A brake's bleed screw has an open 3 mm hole in its nipple, which must stay free of dirt and salt between services. Measured from the top of the screw's 10 mm hexagon, the nipple is 5.5 mm thick for 3 mm, widens to 7 mm between 4 and 5.5 mm, and tapers back to 5.5 mm at its end, 8 mm up. A mechanic pulls the cover off by hand and pushes it on again, often with brake fluid on it. Production runs to 20,000 a year.

The nipple's 7 mm head gives a soft cover something to snap over, so no strap or thread is needed. EPDM can take the fluid, and it stretches enough to be stripped off the mould's core in one piece.

The inside follows the nipple, 0.15 mm tighter in radius all the way. The 5.2 mm mouth closes under the head and keeps the cap on, and its rim sits on the hexagon.

Outside it is a plain 10.5 mm cylinder, 10.5 mm long, with a well-rounded top. That leaves 2.5 mm of rubber over the hole and about 1.9 mm round the head, and enough to grip with oily fingers.

CAD program (FreeCAD, mm):

```python
"""Bleed cap."""

import math

import FreeCAD as App
import Part
from FreeCAD import Vector

HEX_L = 4
NIPPLE_L = 8
NIPPLE_D = 7
NIPPLE_NECK = 5.5
BLEED_STAND = 3
CAP_D, CAP_L, CAP_GRIP = 10.5, 10.5, 0.15

HEX_TOP = BLEED_STAND + HEX_L
NIPPLE = [(NIPPLE_NECK / 2, HEX_TOP), (NIPPLE_NECK / 2, HEX_TOP + 3), (NIPPLE_D / 2, HEX_TOP + 4), (NIPPLE_D / 2, HEX_TOP + 5.5), (NIPPLE_NECK / 2, HEX_TOP + NIPPLE_L)]
CAP_INSIDE = [(r - CAP_GRIP, z - HEX_TOP) for r, z in NIPPLE] + [(0, NIPPLE_L)]


def corner_arc(x, z, radius, angle):
    """Quarter arc about (x, z) in the XZ plane, starting at angle."""
    points = []
    for a in (angle, angle + 45, angle + 90):
        a = math.radians(a)
        points.append(Vector(x + radius * math.cos(a), 0, z + radius * math.sin(a)))
    return Part.Arc(*points).toShape()


def revolve(wire):
    """Full turn of a closed XZ profile about the Z axis."""
    return Part.Face(wire).revolve(Vector(0, 0, 0), Vector(0, 0, 1), 360)


inside = revolve(Part.makePolygon([Vector(r, 0, z) for r, z in [(0, 0)] + CAP_INSIDE + [(0, 0)]]))

outside = revolve(Part.Wire([
    Part.makeLine(Vector(0, 0, 0), Vector(CAP_D / 2 - 0.5, 0, 0)),
    corner_arc(CAP_D / 2 - 0.5, 0.5, 0.5, -90),
    Part.makeLine(Vector(CAP_D / 2, 0, 0.5), Vector(CAP_D / 2, 0, CAP_L - 4.5)),
    corner_arc(CAP_D / 2 - 4.5, CAP_L - 4.5, 4.5, 0),
    Part.makeLine(Vector(CAP_D / 2 - 4.5, 0, CAP_L), Vector(0, 0, CAP_L)),
    Part.makeLine(Vector(0, 0, CAP_L), Vector(0, 0, 0)),
]))

result = outside.cut(inside)
Part.show(result)
```
